- Holds a vacuum gate shut when air fails; must also resist the open gate's creeping up. 400 a year.
- Datum: pivot axis; x right, z up.
- Pivot: 8 mm pin in a bush of 10 mm outside diameter, 8 long.
- Catches a needle roller, 19 mm in diameter and 11 wide, centred at (−0.5, −40) when shut. The roller drops 44 mm to open.
- Load through the roller: 2.1 kN down, and briefly 2.6 kN at release.
- A spring presses down at x = −41, z = −2, with 65 N.
- To release, an air piston, 30 mm across and centred at x = 46, pushes down from z = 8.7 by 13.3 mm.
- It swings in a slot 9 mm wide whose roof is at z = 11.8; the roof must stop the swing at 16°.
- The lower end, at (0, −108), carries a 5 mm magnet for a switch.

Under 2.6 kN the roller presses on an 8 mm wide track with about 1,100 MPa. Soft steel would dent, so the hook is 420 stainless, hardened.

The flat outline is laser cut from 8 mm plate. The track is milled, then its seat and the bore are ground after hardening. Two 6.6 mm holes clamp the blank for milling.

The catch lies 49.56 mm below the pivot, 0.06 mm under the roller. With the roller 0.5 mm past centre, the load itself keeps the hook in.

The neck has to pass beside the roller, so the pull is 20 mm off its middle. At 19 × 8 mm it sees about 125 MPa at release, mostly bending.

A rounded nose 48 mm out takes the piston's push, and a tail takes the spring and meets the roof at 16°. Below the catch, a ramp leans over the open gate's roller and resists its rise. A leg carries the magnet down to z = −108.

The part in OpenSCAD (millimetres):

```openscad
// Lock hook.

$fn = 96;

MAGNET_SEAT = [5.1, 1.5];  // diameter, depth
HOOK_T = 8;
HOOK_BUSH_D = 10;
ROLLER_D = 19;
ROLLER_DROP = 40;
LOCK_PLAY = 0.06;
// counted from the pivot
CATCH = -ROLLER_DROP - ROLLER_D / 2 - LOCK_PLAY;
HOOK_L = 108;
TAIL = [-54, -2, 5];
NOSE = [48, 12, 8];  // a right-angled corner under the lock's piston
// each corner is [x, z, radius]
HOOK_OUTLINE = [
    [5, -HOOK_L, 1], [5, -80, 3], [9.8, -75, 2],  // this ramp is a detent for the open gate
    [3, CATCH, 1], [-11, CATCH, 3], [-11, -28, 6], [12, -10, 10], [54, -6, 3],
    [NOSE[0] + 10, NOSE[1] - 10, 2], NOSE, [NOSE[0] - 10, NOSE[1] - 10, 4], [6, 10, 10], [-6, 10, 10],
    [-29, TAIL[1], 4], TAIL, [TAIL[0], -13, 4], [-30, -18, 6], [-30, -57, 10], [-5, -84, 10], [-5, -HOOK_L, 1]
];
HOOK_CLAMPS = [[-20, -18], [-12, -62]];  // M6 screws hold it here while its track is milled
CLEAR_M6 = 6.6;
eps = 0.01;

function xy(c) = [c[0], c[1]];
function unit(v) = v / norm(v);

// arc of radius r that rounds corner p between its neighbours
function corner_arc(before, p, after, r) =
    let (
        a = unit(before - p),
        b = unit(after - p),
        half = acos(a * b) / 2,
        centre = p + unit(a + b) * r / sin(half),
        start = p + a * r / tan(half) - centre,
        from = atan2(start[1], start[0]),
        sweep = (180 - 2 * half) * sign(cross(b, a)),
        steps = max(2, ceil($fn * abs(sweep) / 360))
    )
    [for (i = [0 : steps])
        let (t = from + sweep * i / steps)
        centre + r * [cos(t), sin(t)]];

module rounded_polygon(corners) {
    n = len(corners);
    polygon([
        for (i = [0 : n - 1])
            each corner_arc(xy(corners[(i + n - 1) % n]), xy(corners[i]),
                            xy(corners[(i + 1) % n]), corners[i][2])
    ]);
}

module hook() {
    difference() {
        rotate([90, 0, 0])
            linear_extrude(HOOK_T, center = true)
                difference() {
                    rounded_polygon(HOOK_OUTLINE);
                    circle(d = HOOK_BUSH_D);
                    for (p = HOOK_CLAMPS)
                        translate(p) circle(d = CLEAR_M6);
                }
        translate([0, 0, -HOOK_L - eps])
            cylinder(d = MAGNET_SEAT[0], h = MAGNET_SEAT[1] + eps);
    }
}

hook();
```
